Air from a robot vacuum's blower has to be led to the slots in its rear wall without leaking back into the body. With x to the right and y forward from the robot's centre, and z up from the chassis floor, the blower's mouth lies in the plane x 46.1, open from y -160.2 to -144.8 and z 13.3 to 27.7 mm; the wall's inside is an arc of 174.4 mm radius at the floor and 174.0 mm at z 32, the floor ends 0.5 mm short of it, and it has eight slots 1.8 mm high at 3.8 mm pitch, centred on z 7.2 to 33.8, between x 49 and 73. Screw holes for 2.2 mm screws wait in the floor at (54, -136) and (68, -136), a loudspeaker's seat begins at x 75, and the scanner above at z 38; the blower gives up to 2,200 Pa, and 200,000 ducts are made a year.

The chassis floor can serve as the duct's bottom and the slotted wall as its end, so I only need a hood: roof, two sides and a front, all 2 mm thick, open below and to the rear. That moulds in ABS with a straight pull, plus one slide for the inlet in its side.

The inlet is 15 x 14 mm and matches the blower's mouth within 0.2 mm a side; the two faces stand 0.8 mm apart at the floor and, through the wall's draft, 0.9 to 1.0 mm at the inlet, which makes room for a ring of foam. Inside, the hood is 23.5 mm wide and 30 mm high, so the air slows before it reaches the wall. Six whole slots open into it, about 6 × 1.8 × 23.4 = 250 mm² against 210 mm² at the inlet, so the slots are not the narrowest place.

The rear edge follows the wall's arc at a radius of 173.7 mm at the floor and 173.4 mm at the roof, which leaves a gap of 0.6 to 0.7 mm for assembly and for foam. Two feet, 2 mm thick, reach forward to the screws, where a driver gets at them from above.

Bare joints would leak into the body: about 70 mm² would lie open along the rear wall, the floor's edge included, and 16 mm² round the inlet, even with its side only 0.1 mm from the blower at the floor; together that is a third of the slots' area. So both joints are sealed with soft closed-cell foam, stuck on.

A ring 1.5 mm thick and 2 mm wide lies round the inlet, and the blower squeezes it by 0.5 to 0.6 mm. The hood is first set down 0.6 mm too far to the right, against the loudspeaker's seat, so that the blower comes down past the ring without rubbing it off; then the hood is pushed against the blower and screwed down.

A frame 1 mm thick and 2 mm wide is then stuck on the hood's rear edge and the floor's edge below it. The wall squeezes it by 0.3 to 0.4 mm on the hood and by 0.5 mm on the floor; the foam's smooth skin faces outward, for the wall slides down over it. The slots reach up to 0.9 mm behind the frame, which leaves it 1.1 mm of whole wall to seal on.

CAD program (OpenSCAD, mm):

```openscad
// Exhaust duct. A hood from the blower's mouth to the slots in the rear wall. Here z counts from the ground, 25.5 below the chassis floor.

$fn = 96;

DRAFT = 0.5;
SMALL_CLEAR = 2.5;
BELLY_R = 174.1;
FLOOR = 25.5;
FAN = [8, -124];
FAN_Z = [37, 55];
// the inlet's side leaves 0.8 to the blower at the floor, for a ring of foam 1.5 thick
EXHAUST_X = [46.9, 74.4];
EXHAUST_Y = -140;
EXHAUST_TOP = 57.5;
EXHAUST_EARS = [[54, -136], [68, -136]];

WALL = 2;
EAR_WIDE = 7;
EAR_LONG = 12;
EAR_THICK = 2;
eps = 0.01;

module rect(x0, x1, y0, y1, r = 0) {
    offset(r = r) offset(delta = -r)
        translate([x0, y0]) square([x1 - x0, y1 - y0]);
}

// A block that narrows by the draft on its way from z0 up to z1.
module drafted_block(x0, x1, y0, y1, z0, z1) {
    size = [x1 - x0, y1 - y0];
    taper = 2 * (z1 - z0) * tan(DRAFT);
    translate([(x0 + x1) / 2, (y0 + y1) / 2, z0])
        linear_extrude(height = z1 - z0, scale = [1 - taper / size[0], 1 - taper / size[1]])
            square(size, center = true);
}

module body() {
    h = EXHAUST_TOP - FLOOR;
    r = BELLY_R - 0.4;  // its arc leaves 0.6 to 0.7 to the rear wall, for foam 1 thick
    intersection() {
        drafted_block(EXHAUST_X[0], EXHAUST_X[1], -200, EXHAUST_Y, FLOOR, EXHAUST_TOP);
        translate([0, 0, FLOOR])
            cylinder(h = h, r1 = r, r2 = r - h * tan(DRAFT), $fn = 720);
    }
}

module ear() {
    linear_extrude(height = EAR_THICK)
        hull()
            for (y = [0, EAR_WIDE - EAR_LONG])
                translate([0, y]) circle(d = EAR_WIDE);
}

difference() {
    union() {
        body();
        for (p = EXHAUST_EARS)
            translate([p[0], p[1], FLOOR]) ear();
    }

    // the channel, open to the floor and to the rear wall
    drafted_block(EXHAUST_X[0] + WALL, EXHAUST_X[1] - WALL, -200, EXHAUST_Y - WALL,
                  FLOOR - eps, EXHAUST_TOP - WALL);

    // the inlet from the blower's mouth
    translate([EXHAUST_X[0] - 1, 0, 0])
        rotate([90, 0, 90])
            linear_extrude(height = 4)
                rect(FAN[1] - 36, FAN[1] - 21, FAN_Z[0] + 2, FAN_Z[1] - 2, 1);

    // the ears' screw holes
    for (p = EXHAUST_EARS)
        translate([p[0], p[1], FLOOR - eps])
            cylinder(h = EAR_THICK + 2 * eps, d = SMALL_CLEAR);
}
```
